In each digit's drive of a prosthetic hand a worm turns a bronze wheel of 24 teeth, module 0.5 and 20° pressure angle, and must hold it when the motor is off; 500 are needed a year. Measured along the motor's shaft from the gearbox face, the shaft is 3 mm thick and 10 mm long, 2.5 mm over a flat that starts at 1 mm, with a boss to 0.8 mm; the wheel's middle lies at 9.3 mm with 9.25 mm between the axes, a 3 mm plain bore in nylon starts at 12.9 mm, and a fixed steel strip at 16.1 mm takes the thrust. The motor gives up to 44 N mm at 650 rpm or less, thrust reaches about 75 N toward the strip, the trough round the worm is 8.6 mm wide, and grease keeps friction near 0.1.

The centre distance leaves a pitch diameter of 2 x 9.25 − 12 = 6.5 mm. With one start the lead angle is 4.4°, below the friction angle of about 6°, so the wheel can't drive it back.

The bore is reamed to 3.02 mm and ends at 10.4 mm, just past the shaft. About 1.1 mm of steel is left under the thread. A hub 7.5 mm across gives an M2 set screw over 2 mm of thread, and the screw bears on the shaft's flat.

In front, a 2.94 mm nose runs in the nylon and keeps the mesh from bending the motor's shaft. It narrows to a 1 mm tip on the steel strip. So small a tip costs little torque: 75 N x 0.1 x 0.33 mm = 2.5 N mm.

All diameters share one axis, so it is turned and threaded on the bar, then hardened, since the tip and the flanks slide under load.

CAD program (CadQuery, mm):

```python
"""Worm."""

import math
import cadquery as cq

LEAD_IN = 0.3  # at the mouths of bores and pockets
M2 = 2
ROOM = 0.3
MODULE = 0.5
WORM_D = 6.5
PRESSURE_ANGLE = 20
WORM_LEAD = math.pi * MODULE
WORM_R = (WORM_D / 2 - 1.25 * MODULE, WORM_D / 2 + MODULE)  # root and tip
WORM_HUB, WORM_THREAD, WORM_TIP, MESH_Z = (1.2, 4.4), (6.4, 12.6), 16.1, 9.3  # along the motor's shaft
WORM_BORE, WORM_DRILL, DRILL_POINT = (3.02, 10.4), (2.8, 10.9), 118  # diameter, and where it ends
WORM_RELIEF_D = 5.1
WORM_TIP_D = 1
WORM_TIP_L = 0.5
AXLE_D = 3
AXLE_UNDER = 0.06


def worm_groove(r):
    """Half of the groove's width at a radius."""
    return WORM_LEAD / 4 + (r - WORM_D / 2) * math.tan(math.radians(PRESSURE_ANGLE))


def make_worm():
    """Right-handed; a set screw in its hub bears on the shaft's flat."""
    (root, tip), (hub, neck), (start, end), nose = WORM_R, WORM_HUB, WORM_THREAD, (AXLE_D - AXLE_UNDER) / 2
    (bore, reamed), (drill, drilled), core = WORM_BORE, WORM_DRILL, WORM_RELIEF_D / 2
    turn = (
        cq.Workplane("XZ")
        .polyline([(r, side * worm_groove(r)) for r, side in ((root, -1), (tip + ROOM, -1), (tip + ROOM, 1), (root, 1))])
        .close()
        .sweep(cq.Wire.makeHelix(WORM_LEAD, WORM_LEAD, WORM_D / 2), isFrenet=True)
    )
    thread = (
        cq.Workplane("YZ")  # both ends are chamfered to below the root
        .polyline([(0, start), (core, start), (tip, start + tip - core), (tip, end - tip + core), (core, end), (0, end)])
        .close()
        .revolve(360, (0, 0, 0), (0, 1, 0))
    )
    for k in range(-3, 3):  # a ridge lies on -y where the wheel meshes
        thread = thread.cut(turn.translate((0, 0, MESH_Z + (k - 0.25) * WORM_LEAD)))
    body = (
        cq.Workplane("XZ")
        .polyline([(0, hub), (tip, hub), (tip, neck), (core, neck), (core, start), (nose, start),
                   (nose, WORM_TIP - WORM_TIP_L), (WORM_TIP_D / 2, WORM_TIP), (0, WORM_TIP)])
        .close()
        .revolve(360, (0, 0, 0), (0, 1, 0))
    )
    hole = (
        cq.Workplane("XZ")  # the reamed bore, and the end of its drilled hole
        .polyline([(0, hub), (bore / 2 + LEAD_IN, hub), (bore / 2, hub + LEAD_IN), (bore / 2, reamed), (drill / 2, reamed), (drill / 2, drilled),
                   (0, drilled + drill / 2 / math.tan(math.radians(DRILL_POINT / 2)))])
        .close()
        .revolve(360, (0, 0, 0), (0, 1, 0))
    )
    screw = cq.Workplane("XZ", origin=(0, 0, sum(WORM_HUB) / 2)).circle(M2 / 2).extrude(-(tip + 1))
    return body.union(thread).cut(hole).cut(screw)


result = make_worm()
```
